Something has to stop a 6 g lithium pouch cell from rattling in a pocket drone. The cell lies flat in a box with a circuit board over it. From the board's underside down to the cell's top is 2.35 mm when new; the cell may swell by 1 mm with age, and must not be pressed hard at any time. Keep the force near 1 N or less on a new cell. The board is free of components over about 7 × 12 mm at its centre, directly above the cell. 200,000 a year, placed by hand.

A moulded rib would either leave a gap over a new cell or press hard on a swollen one. Foam follows the change, so I use a soft open-cell polyurethane, die cut from sheet.

The pad is 6 × 10 mm, inside the bare patch of board, and 3.5 thick. In the 2.35 gap it is squeezed by 1.15, a third of its height. At about 10 kPa over 60 mm² that is 0.6 N, ten times the cell's weight. When the cell has swollen by 1 mm the pad still has 1.35 of height, so it is not yet solid. The corners have a 1 mm radius.

CAD program (FreeCAD, mm):

```python
"""Cell pad."""

import FreeCAD as App
import Part
from FreeCAD import Vector

CELL_PAD, PAD_CORNER = (6, 10, 3.5), 1                   # on bare board; open-cell and squeezed by a third, it holds the cell down with under 1 N

width, length, thickness = CELL_PAD
foam = Part.makeBox(width, length, thickness, Vector(-width / 2, -length / 2, 0))
corners = [e for e in foam.Edges if abs(e.CenterOfMass.z - thickness / 2) < 1e-6]
foam = foam.makeFillet(PAD_CORNER, corners)

result = foam
Part.show(result)
```
